A robot's head nods by means of a motor inside it, which pushes against the neck through two parallel links, one on each side; this part is one of them, and four are needed a year. Each link joins two pivots with parallel axes 72 mm apart, and this distance must match that between the head's own pivots so that the mechanism stays a parallelogram. The pivots are shoulder screws 4 mm in diameter with 10 mm of shoulder between the neighbour's face and the screw head; the link swings through 60° and, if it has to take the motor's peak alone, pushes or pulls with 195 N, in plain view.

A straight push-pull link between two pins can be almost raw stock: 10 mm bright 6061 bar, sawn to 82 mm, which leaves 5 mm beyond each pivot.

At both ends, flats bring the bar to 9 mm. The pins' heads and the neighbours then face flat surfaces, and 1 mm of side play remains on the 10 mm shoulder. When the head bows, the round bar above the lower flat swings over the neck's side face, and the play falls to 10 - (5 + 4.5) = 0.5 mm; the bar may rub there, but the link cannot bind. The eyes are reamed to 4.02 mm, 72 mm apart, for a close running fit, since any slack here shows as a nodding head.

Across an eye about 39 mm² of metal remains, so 195 N gives 5 MPa. The pressure on the pin is 195 / (4 x 9) = 5.4 MPa, low enough to run without a bush. The diameter is thus set by the room round the eye, not by strength. The rod is tumbled and anodised black, as it is seen.

CAD program (CadQuery, mm):

```python
"""Neck rod."""

import cadquery as cq

ROD_D = 10
ROD_L = 72

rod = cq.Workplane("XY", origin=(0, 0, -5)).circle(ROD_D / 2).extrude(ROD_L + 10)

# flats on both sides of each end
flats = (
    cq.Workplane("XZ")
    .pushPoints([(side * 5.5, z) for z in (0, ROD_L) for side in (1, -1)])
    .rect(2, 12)
    .extrude(ROD_D / 2, both=True)
)

# cross holes through the flats
holes = (
    cq.Workplane("YZ")
    .pushPoints([(0, 0), (0, ROD_L)])
    .circle(4.02 / 2)
    .extrude(ROD_D / 2, both=True)
)

result = rod.cut(flats).cut(holes)
```
